- Roof of a racing quadcopter: the battery lies on its rear half and a rubber-mounted camera platform floats over its front half.
- Origin at the frame's centre, x forward, y left.
- Stands on five posts with M2.5 threads at (67.5, ±19.8), (-24.3, ±19.8) and (-58.3, 0).
- Four rubber dampers snap in at (62.0, ±11.3) and (30.6, ±11.3). They are made for 6 mm holes in 1.5 mm sheet.
- A camera plate, 1.5 mm thick, stands under it across x = 69 and locates with 6 mm tabs at y = ±11.
- Battery: 120 g, 75 x 34 mm, held by a 16 mm strap. The platform covers everything ahead of x = 26. A second strap should be possible under the platform.
- In a 4 g climb battery and camera press with 4.7 N each.
- Two thin aerial wires, 1 mm, leave near the rear edges.
- 3,000 a year; keep it light.

Put both loads at mid-span between the front and rear pairs of posts and the moment is 9.4 x 91.8 / 4 = 216 N mm. Across the damper holes 34 mm of width remains, so the stress is 216 / (34 x 1.5² / 6) = 17 MPa. Phenolic laminate stands about 130, so the light sheet will do, at the 1.5 mm that the dampers fit. It is routed.

The deck is 146 mm long and 46 mm wide over most of its length, and flares to about 53 mm for the two 1.2 mm aerial holes. Battery strap slots lie at x = -7.8, with 34.4 mm between their inner edges, so the strap pulls down close beside the battery. A second pair at x = 43 takes another strap.

The camera plate's slots have a round eye at each end, which frees the tabs' corners. Zigzag and hooked slits and a kite-shaped window pierce the rear half.

CAD program (CadQuery, mm):

```python
"""Top deck."""

from math import atan2, degrees, dist, hypot
import cadquery as cq

PLATE_T = 1.5
PLAY, END_PLAY = 0.05, 0.1  # a side, across and along every tab; slots are cut to the sheet as measured
EYE_INSET = 0.7  # cutter reliefs at the ends of their slots
M25_HOLE = 2.7
QUARTERS = [(1, 1), (1, -1), (-1, -1), (-1, 1)]
SIDES = (1, -1)
CAMERA_X = 69
CAMERA_TAB_Y = 11
CAMERA_TAB_L = 6
TOP_EDGE = [(84.9, 0, 25), (82.5, 11, 3), (71.8, 14.3, 1.1), (70, 23, 3), (-30.5, 23, 1.5), (-35.3, 26.5, 1), (-56.7, 17.2, 1.5), (-61.8, 0, 5)]
LONG_POSTS = [(67.5, 19.8), (67.5, -19.8), (-24.3, 19.8), (-24.3, -19.8), (-58.3, 0)]
TOP_ZIGZAG, TOP_SLIT_W = [(-44.3, 4.8), (-40, 6.8), (-30, 9.7), (-20, 14.3), (-7.5, 9), (4.3, 15.8), (12.3, 14.7)], 1.4
TOP_HOOK, TOP_HOOK_W = [(-51.5, 14.2), (-38.2, 20), (-31.2, 14.7)], 2.3
TOP_KITE = [(-14.8, 0, 1.1), (-19.5, 4.6, 1.1), (-38.5, 0, 1.1)]
STRAP_L, STRAP_W = 17.6, 2.2
TOP_STRAPS = [(-7.8, 18.3), (43, 15.3)]
AERIAL_HOLE, AERIAL_HOLE_D = (-34.5, 23), 1.2
DAMPER_X, DAMPER_PITCH = 46.3, (31.4, 22.6)
DAMPERS = [(DAMPER_X + sx * DAMPER_PITCH[0] / 2, sy * DAMPER_PITCH[1] / 2) for sx, sy in QUARTERS]
DAMPER_HOLE_D = 6


def flipped(points, sx=1, sy=1):
    return [(sx * x, sy * y, *rest) for x, y, *rest in points]


def whole(half, sx=1, sy=-1):
    """Half an outline and its mirror image; corners on the mirror line count once."""
    return half + [c for c in flipped(half[::-1], sx, sy) if c not in half]


def profile(corners):
    """A polygonal plate with each corner (x, y, radius) rounded."""
    plate = cq.Workplane("XY").polyline([c[:2] for c in corners]).close().extrude(PLATE_T)
    for x, y, radius in corners:
        if radius:
            plate = plate.edges(cq.selectors.NearestToPointSelector((x, y, PLATE_T / 2))).fillet(radius)
    return plate


def slit(path, width):
    """A round-ended slot along a line of points."""
    shape = cq.Sketch()
    for a, b in zip(path, path[1:]):
        middle = ((a[0] + b[0]) / 2, (a[1] + b[1]) / 2)
        shape = shape.push([middle]).slot(dist(a, b), width, degrees(atan2(b[1] - a[1], b[0] - a[0]))).reset()
    return cq.Workplane("XY").placeSketch(shape.clean()).extrude(PLATE_T)


def mortises(centres, length, thickness):
    """Slots for tabs of that section, lying along y, with play; a round eye at each end clears the tab's corners."""
    between, width = length + 2 * (END_PLAY - EYE_INSET), thickness + 2 * PLAY
    eyes = [(x, y + side * between / 2) for x, y in centres for side in SIDES]
    slots = cq.Workplane("XY").pushPoints(centres).rect(width, between).extrude(PLATE_T)
    return slots.union(cq.Workplane("XY").pushPoints(eyes).circle(hypot(EYE_INSET, width / 2)).extrude(PLATE_T))


deck = profile(whole(TOP_EDGE)).cut(profile(whole(TOP_KITE)))
for side in SIDES:
    for path, width in ((TOP_ZIGZAG, TOP_SLIT_W), (TOP_HOOK[:2], TOP_HOOK_W), (TOP_HOOK[1:], TOP_SLIT_W)):
        deck = deck.cut(slit(flipped(path, sy=side), width))

# battery and camera straps
straps = cq.Workplane("XY").pushPoints(TOP_STRAPS + flipped(TOP_STRAPS, sy=-1)).slot2D(STRAP_L, STRAP_W).extrude(PLATE_T)
deck = deck.cut(straps)
deck = deck.cut(mortises([(CAMERA_X, side * CAMERA_TAB_Y) for side in SIDES], CAMERA_TAB_L, PLATE_T))

for points, diameter in ((DAMPERS, DAMPER_HOLE_D), (LONG_POSTS, M25_HOLE), (whole([AERIAL_HOLE]), AERIAL_HOLE_D)):
    deck = deck.cut(cq.Workplane("XY").pushPoints(points).circle(diameter / 2).extrude(PLATE_T))

result = deck
```
